Please design the upper cross member of a small lift carriage. It keeps two corner blocks at their distance and takes the knock if the carriage overruns at the top.

Measured from the bar's middle, the blocks' facing sides stand 99.5 mm to left and right. From each a tongue, 20.7 mm high and 45.7 mm deep with 2 mm corner radii, reaches 21.5 mm toward the middle. The tongues have M5 threads in their front and back faces, 85.8 mm from the bar's middle.

On an overrun, a rubber pad of 120 x 44 mm presses down on the middle of the top with up to 300 N. That area must be flat and free of screw heads.

All of this is lifted at up to 2.4 m/s, so mass counts. Yearly need: two.

The tongues ask for a hollow section, so the bar is 25 x 50 x 2 mm tube in 6061, sawn to 199 mm to fit between the blocks. Its inside is 21 x 46 mm, which leaves 0.3 mm in all round the tongue's width and depth for assembly.

One 5.3 mm hole near each end, 85.8 mm from the middle, goes through the front and back walls. Screws from both sides then pull into the tongue, and nothing needs welding.

Taken as a point load at mid-span, 300 N gives 300 x 199 / 4 = 14.9 N m. With a section modulus of 2368 mm³ that is about 6 MPa, so thicker tube would only add mass.

All holes run from front to back, so the top is unbroken for the rubber pad. Nothing on the carriage is fastened to the bar between the tongues, so it has no holes there.

The model, in FreeCAD:

```python
"""Carriage top bar, drawn on end: z runs along it from its middle, x over its height and y over its depth."""

import FreeCAD as App
import Part
from FreeCAD import Vector

TUBE_W, TUBE_D, WALL = 25, 50, 2
GRID, GRID_HOLE = 26.2, 5.3  # from a corner block's middle to the thread in its tongue; the hole for that screw
MAST_X, STEP = 209.5, 32.5  # these two set how far the blocks' middles stand from the bar's
CARRIAGE_X = MAST_X - 3 * STEP


def block(w, d, length):
    return Part.makeBox(w, d, length, Vector(-w / 2, -d / 2, -length / 2))


def bar(x, end_hole=GRID):
    """The tube between two corner blocks whose middles are x from its own, with the holes for the screws into their tongues."""
    length = 2 * (x - TUBE_W / 2)
    outside = block(TUBE_W, TUBE_D, length)
    inside = block(TUBE_W - 2 * WALL, TUBE_D - 2 * WALL, length + 2)
    holes = [
        Part.makeCylinder(GRID_HOLE / 2, 2 * TUBE_D, Vector(0, -TUBE_D, s * (x - end_hole)), Vector(0, 1, 0))
        for s in (-1, 1)
    ]
    return outside.cut(inside).cut(holes)


tube = bar(CARRIAGE_X)

result = tube
Part.show(result)
```
